Each driven wheel of a robot hangs on a swinging arm. Its gearbox is free to turn in the arm, and this part alone stops it from turning, by tying a lever on the gearbox to the frame.

What it must do:
- Join two parallel pins, 12 mm across and 140 mm apart.
- Take plain bushes of 14 mm outside diameter and 10 mm length, pressed in. On the pins there is at least 10.4 mm between shoulders.
- Carry 910 N in pull and in push: the wheel's peak torque of 100 N m on a 120 mm lever, which the swing of 24° shortens to 110 mm.
- Swing 24° one way and 7° the other, in spray and dirt.
- Stay clear of a spring 14 mm beyond the bushes' outer ends.
- Stay clear of a fixed post, 22 mm across, that crosses the link's plane 64 mm from the frame's pin toward the lever and 60 mm above the level link. The lever's end swings 24° up and 7° down.

The yearly need is 320.

A straight pull and push between two pins needs only a flat bar with two eyes. I cut it by laser from 8 mm 6061 plate, 20 mm wide with round ends, then ream the two bush seats to 14 mm at a distance of 140 mm. With the lever's end 24° up, the fixed post's middle is 60 x cos 24° - 64 x sin 24° = 29 mm from the link's, so 29 - 11 - 10 = 8 mm stays free.

The eye is the weakest section. Beside the bush 2 x 3 mm remains, so 910 N / (6 x 8 mm) = 19 MPa. Buckling is far off: for a thickness of 8 mm and a length of 140 mm the limit is about 30 kN.

The plate is 2 mm thinner than the bush is long. The bush thus stands 1 mm proud on each side and runs against the shoulders, while the aluminium never rubs. On the 12 mm pin the pressure is 910 / (12 x 10) = 8 MPa, light for a polymer bush. Anodising protects the link.

The model, in CadQuery:

```python
"""Torque link."""

import cadquery as cq

ARM_L = 140
LINK_T = 8
LINK_W = 20
LINK_BUSH = (12.05, 14, 10)

LINK_EYES = [(0, 0), (ARM_L, 0)]

result = (
    cq.Workplane("XY")
    .center(ARM_L / 2, 0)
    .slot2D(ARM_L + LINK_W, LINK_W)
    .extrude(LINK_T)
    .cut(cq.Workplane("XY").pushPoints(LINK_EYES).circle(LINK_BUSH[1] / 2).extrude(LINK_T))
)
```
